We need 1,000 lids a year that press a 228 x 208 x 2.66 mm steel electrode onto a wet stack in a tub, measured from the centre of the electrode's back with the lid at its lowest. Four M4 x 10 screws at x ±106, y ±95.5 hold the electrode, whose front tab stands up at x 73.5, y −113.2 with a 7 mm square nut behind it, 5.8 mm up, and takes a 4 mm plug pin with a 9 mm washer from the front; two M6 screws at x ±125.5 bear 33.5 mm up with 105 N each, above 12.5 mm columns that reach 19 mm up. The tub is 292 x 245 mm inside with bowed sides, its floor 4.2 mm down and its side walls notched 96 mm wide from 19.3 mm up; T-shaped keepers on its front wall at x −62 and 90, 12.4 mm up, with 16 x 3.5 mm heads 4 mm off the wall and 1.8 mm stems, must hook behind the lid, which also meets buffer, rinsing and a 10 N bottle.

The electrode sits low in the tub while the screws bear above the columns, so the lid is a dish: a recess 30 mm deep, with a rim round it that spans the columns. The bottle stands in the recess. ABS, injection-moulded with 2.5 mm walls, gives this in one piece.

The electrode rests on eight ribs 1 mm high, so water can rinse its back and drain. Its screws enter blind bosses that rise into the recess, so buffer cannot pass through.

Six ribs on the skirt centre the lid with about 0.3 mm of play a side; ramps 9 mm tall at their feet guide it in. The M6 holes are 7 mm, so the ribs locate and the screws only pull.

Slots 3.6 mm wide at the top let the keepers' stems through the skirt, and webs behind them form a socket for each head. Two lips in a box beside them trap the nut. All of these open downward, and the skirt is widest at the handles, so the mould pulls straight.

The model, in CadQuery:

```python
"""Lid. z = 0 is the underside of its floor, 1 above the electrode's back."""

import math
import cadquery as cq

DRAFT, RIB_DRAFT, RECESS_DRAFT = 1, 0.5, 3
HALF_X, HALF_Y = 148.5, 125
SIDE_R, FRONT_R, CORNER_R = 315, 640, 18
BASE_TOP = 49
FLOOR_Z = 16
BASE_WALL = 2.6
CLAMP_X = 125.5
SEAT_DEPTH = 0.5
RIB_T = 1.8
RIB_PITCH = 28
LID_WALL, LID_H, LID_INSET, LID_EDGE_R, LID_BLEND = 2.5, 32.5, 4.4, 3, 0.7
SKIRT_DROP = 4.5
RIM_Z = LID_H - LID_WALL
RECESS_X, RECESS_Y, RECESS_R = 233, 208, 1.2
RECESS_BACK_R = 5  # corners of the recess, from below
HANDLE_SPAN, HANDLE_W, HANDLE_T, HANDLE_Z, HANDLE_R = 325, 90, 3, 19, 7
BOSS_X, BOSS_Y, BOSS_D, BOSS_TOP = 106, 95.5, 10.5, 11
TAP_D, TAP_L, PILOT_L = 3.3, 9.3, 10.5  # M4 threads in the bosses
STANDOFF, STANDOFF_W, STANDOFFS = 1, 1.5, 8  # ribs that let the cathode's back be rinsed and dry
GATEWAY_W, GATEWAY_TOP = 12, 11
CLAMP_HOLE = 7
SCAR_D, SCAR_DEPTH = 6.35, 0.3  # spot face that takes off the sprue's stub
COLLAR_D, COLLAR_H = 10, 3  # under the rim, round each thumb screw
GUIDE_PLAY, GUIDE_W, GUIDE_RAMP = 0.3, 3, 9
GUIDE_FRONT_X, GUIDE_REAR_X, GUIDE_SIDE_Y = 123.5, 60, -90  # the front pair bears in the tub's stiff corners
KEEPER_XS = (-62, 90)
KEEPER_W = 16
KEEPER_PLAY = 0.25
KEYWAY_W, KEYWAY_TOP = 3.6, 12.5
WEB_Z = 1.6  # where the webs in the lid's rim leave the recess wall
ANODE_T, CATHODE_T = 0.91, 2.66  # the cathode alone spans the recess, and must stay flat under the clamp
CATHODE_X = 228
CATHODE_Y = 208
STACK_T = 3.5
MINUS_X, MINUS_Y, MINUS_RISE = 73.5, -113.2, 8.5
FLOAT = 0.5  # lets the warm mouldings grow past each terminal
TRAP_W = 7.6
WEB_T = 1.4
M4 = 4
ANODE_Z = FLOOR_Z - SEAT_DEPTH
STACK_Z = ANODE_Z + ANODE_T
CATHODE_Z = STACK_Z + STACK_T
LID_Z = CATHODE_Z + CATHODE_T + STANDOFF
MINUS_Z = CATHODE_Z + MINUS_RISE
MINUS_BACK = MINUS_Y + CATHODE_T
CORNERS = [(sx * BOSS_X, sy * BOSS_Y) for sx in (-1, 1) for sy in (-1, 1)]


def lean(height, angle=DRAFT):
    return height * math.tan(math.radians(angle))


def loop(z, centre, r, start, end, side_x, front_y=None):
    """A closed plan, alike in all quadrants: bowed sides, round corners, and fronts that are straight or bow to front_y."""
    (x1, y1), (x2, y2), (x3, y3) = [
        (centre[0] + r * math.cos(turn), centre[1] + r * math.sin(turn))
        for turn in (start, (start + end) / 2, end)
    ]
    path = (
        cq.Workplane("XY", origin=(0, 0, z))
        .moveTo(x1, -y1)
        .threePointArc((side_x, 0), (x1, y1))
        .threePointArc((x2, y2), (x3, y3))
    )
    path = path.threePointArc((0, front_y), (-x3, y3)) if front_y else path.lineTo(-x3, y3)
    path = (
        path.threePointArc((-x2, y2), (-x1, y1))
        .threePointArc((-side_x, 0), (-x1, -y1))
        .threePointArc((-x2, -y2), (-x3, -y3))
    )
    path = path.threePointArc((0, -front_y), (x3, -y3)) if front_y else path.lineTo(x3, -y3)
    return path.threePointArc((x2, -y2), (x1, -y1)).close().val()


def outline(inset=0, z=0):
    """The bowed plan that base and lid share."""
    side_x, front_y = SIDE_R - HALF_X, FRONT_R - HALF_Y
    side, front = SIDE_R - CORNER_R, FRONT_R - CORNER_R
    apart = math.hypot(side_x, front_y)
    end = math.atan2(front_y, -side_x) - math.acos((front**2 + apart**2 - side**2) / (2 * front * apart))
    x, y = front * math.cos(end), front * math.sin(end) - front_y
    start = math.atan2(y, x + side_x)
    return loop(z, (x, y), CORNER_R - inset, start, end, HALF_X - inset, HALF_Y - inset)


def wings(inset, z):
    """The plan of the handles, which runs across the lid."""
    side_x = SIDE_R - HALF_X
    y = HANDLE_W / 2 - HANDLE_R
    reach = math.sqrt((side_x + HANDLE_SPAN / 2 - HANDLE_R) ** 2 - y**2)
    return loop(
        z, (reach - side_x, y), HANDLE_R - inset, math.atan2(y, reach), math.pi / 2, HANDLE_SPAN / 2 - inset
    )


def drafted(inset, z, amount, angle=DRAFT, plan=outline):
    """A plan extruded from z, either way, with its sides leaning in."""
    ends = [plan(inset, z), plan(inset + lean(abs(amount), angle), z + amount)]
    return cq.Workplane(obj=cq.Solid.makeLoft(ends, True))


def block(x, y, width, depth, z, drop, angle=DRAFT):
    """A rectangle extruded down from z, with its sides leaning in."""
    inset = lean(drop, angle)
    return cq.Workplane(cq.Plane((x, y, z), (1, 0, 0), (0, 1, 0))).wedge(
        width, drop, depth, inset, inset, width - inset, depth - inset, centered=(True, False, True)
    )


def cones(points, z, bottom_r, top_r, height):
    return cq.Workplane("XY").newObject(
        [cq.Solid.makeCone(bottom_r, top_r, height, cq.Vector(x, y, z)) for x, y in points]
    )


def notch(x, foot, width, top):
    """A notch through the front of the skirt that opens downward."""
    half = width / 2
    foot_half = half + lean(top - foot)
    return (
        cq.Workplane("XZ", origin=(0, MINUS_BACK, 0))
        .polyline([(x - foot_half, foot), (x + foot_half, foot), (x + half, top), (x - half, top)])
        .close()
        .extrude(HALF_Y + MINUS_BACK)
    )


def recess(grow, corner_r, floor_z):
    """The lid's recess, or with grow the wall round it."""
    return (
        block(0, 0, RECESS_X + 2 * grow, RECESS_Y + 2 * grow, LID_H, LID_H - floor_z, RECESS_DRAFT)
        .edges("not (|X or |Y)")
        .fillet(corner_r)
        .faces("<Z")
        .edges()
        .fillet(LID_BLEND)
    )


def guides():
    """Ribs on the skirt that centre the lid in the tub, each with a ramp at its foot"""
    inset = BASE_WALL + lean(BASE_TOP - LID_Z - HANDLE_Z) + GUIDE_PLAY
    ramp_z = GUIDE_RAMP - SKIRT_DROP
    drop = HANDLE_Z + SKIRT_DROP
    strips = cq.Workplane("XY")
    for side in (-1, 1):
        for x, y, width, depth in (
            (side * GUIDE_FRONT_X, -BOSS_Y - RIB_PITCH / 2, GUIDE_W, RIB_PITCH),
            (side * GUIDE_REAR_X, BOSS_Y + RIB_PITCH / 2, GUIDE_W, RIB_PITCH),
            (side * CLAMP_X, GUIDE_SIDE_Y, RIB_PITCH, GUIDE_W),
        ):
            strips = strips.add(block(x, y, width, depth, HANDLE_Z, drop))
    slope = math.degrees(math.atan((LID_INSET - inset + 2 * lean(GUIDE_RAMP)) / GUIDE_RAMP))
    return (
        drafted(inset, HANDLE_Z, ramp_z - HANDLE_Z)
        .union(drafted(inset + lean(HANDLE_Z - ramp_z), ramp_z, -GUIDE_RAMP, slope))
        .intersect(strips)
    )


def front_webs():
    """Webs from the skirt to the recess wall: a socket for each keeper, and the terminal box, which traps its nut."""
    drop = RIM_Z + SKIRT_DROP
    half = KEEPER_W / 2 + KEEPER_PLAY + RIB_T / 2 - lean(drop, RIB_DRAFT)
    box_w = 2 * (KEEPER_XS[1] - half - MINUS_X)  # the box shares a web with the right socket
    webs = cq.Workplane("XY")
    for x in [x + side * half for x in KEEPER_XS for side in (-1, 1)] + [MINUS_X - box_w / 2]:
        webs = webs.add(block(x, -RECESS_Y / 2 - RIB_PITCH / 2, RIB_T, RIB_PITCH, RIM_Z, drop, RIB_DRAFT))
    ribs = (
        drafted(LID_INSET + LID_WALL / 2, RIM_Z, -drop, RIB_DRAFT)
        .intersect(webs)
        .cut(
            cq.Workplane("XY", origin=(0, 0, WEB_Z - LID_H)).box(
                CATHODE_X, CATHODE_Y + 2 * LID_WALL, LID_H, centered=(True, True, False)
            )
        )
    )
    front = MINUS_BACK + FLOAT
    trap_w = TRAP_W - 2 * lean(RIM_Z - WEB_Z, RIB_DRAFT)
    lip_w = (box_w - trap_w) / 2
    for side in (-1, 1):
        x = MINUS_X + side * (trap_w + lip_w) / 2
        ribs = ribs.union(block(x, front + RIB_T / 2, lip_w, RIB_T, RIM_Z, RIM_Z - WEB_Z, RIB_DRAFT))
    # holds the nut in line with the tab's eye
    seat_l = -front - RECESS_Y / 2
    seat_drop = RIM_Z - (MINUS_Z - LID_Z + TRAP_W / 2)
    return ribs.union(block(MINUS_X, front + seat_l / 2, WEB_T, seat_l, RIM_Z, seat_drop, RIB_DRAFT))


def lid_moulding():
    # the skirt is widest at the handles, where the mould parts
    lid = (
        drafted(LID_INSET, HANDLE_Z, LID_H - HANDLE_Z)
        .union(drafted(LID_INSET, HANDLE_Z, -HANDLE_Z - SKIRT_DROP))
        .faces(">Z")
        .edges()
        .fillet(LID_EDGE_R)
        .union(guides())
    )
    handles = drafted(0, HANDLE_Z, HANDLE_T, plan=wings).faces(">Z").edges().fillet(HANDLE_T / 2)
    hollow = (
        drafted(LID_INSET + LID_WALL, RIM_Z, -RIM_Z - SKIRT_DROP, -RIB_DRAFT)
        .faces(">Z")
        .edges()
        .fillet(LID_BLEND)
        .cut(recess(LID_WALL, RECESS_BACK_R, 0))
    )
    lid = lid.union(handles).cut(hollow).cut(recess(0, RECESS_R, LID_WALL))
    lid = lid.newObject(lid.faces(">Z").val().innerWires()).edges().fillet(LID_BLEND)
    # bosses for the cathode's screws, and the ribs and pads that it lies on
    lid = (
        lid.union(cones(CORNERS, 0, BOSS_D / 2 + lean(BOSS_TOP), BOSS_D / 2, BOSS_TOP))
        .edges()
        .filter(lambda edge: edge.IsClosed())
        .fillet(LID_BLEND)
    )
    standoffs = (
        cq.Workplane("XY")
        .rarray(2 * BOSS_X / (STANDOFFS - 1), 1, STANDOFFS, 1)
        .rect(STANDOFF_W, CATHODE_Y - STANDOFF_W)
        .extrude(-STANDOFF)
    )
    pads = cq.Workplane("XY").pushPoints(CORNERS).circle(BOSS_D / 2).extrude(-STANDOFF)
    pilots = (
        cq.Workplane("XY", origin=(0, 0, -STANDOFF)).pushPoints(CORNERS).circle(TAP_D / 2).extrude(PILOT_L)
    )
    lid = lid.union(standoffs.union(pads)).cut(pilots)
    reach = LID_WALL + COLLAR_H
    clamps = [(-CLAMP_X, 0), (CLAMP_X, 0)]
    lid = lid.union(cones(clamps, LID_H - reach, COLLAR_D / 2, COLLAR_D / 2 + lean(reach), reach)).cut(
        cones(clamps, LID_H - reach, CLAMP_HOLE / 2 + lean(reach, RIB_DRAFT), CLAMP_HOLE / 2, reach)
    )
    # gateway in the skirt for the negative pin, and keyways for the keepers' stems
    lid = lid.cut(notch(MINUS_X, -SKIRT_DROP, GATEWAY_W, GATEWAY_TOP))
    for x in KEEPER_XS:
        lid = lid.cut(notch(x, -SKIRT_DROP, KEYWAY_W, KEYWAY_TOP))
    return lid.union(front_webs())


scar = cq.Workplane("XY").circle(SCAR_D / 2).extrude(SCAR_DEPTH)
threads = cq.Workplane("XY", origin=(0, 0, -STANDOFF)).pushPoints(CORNERS).circle(M4 / 2).extrude(TAP_L)

result = lid_moulding().cut(scar).cut(threads)
```
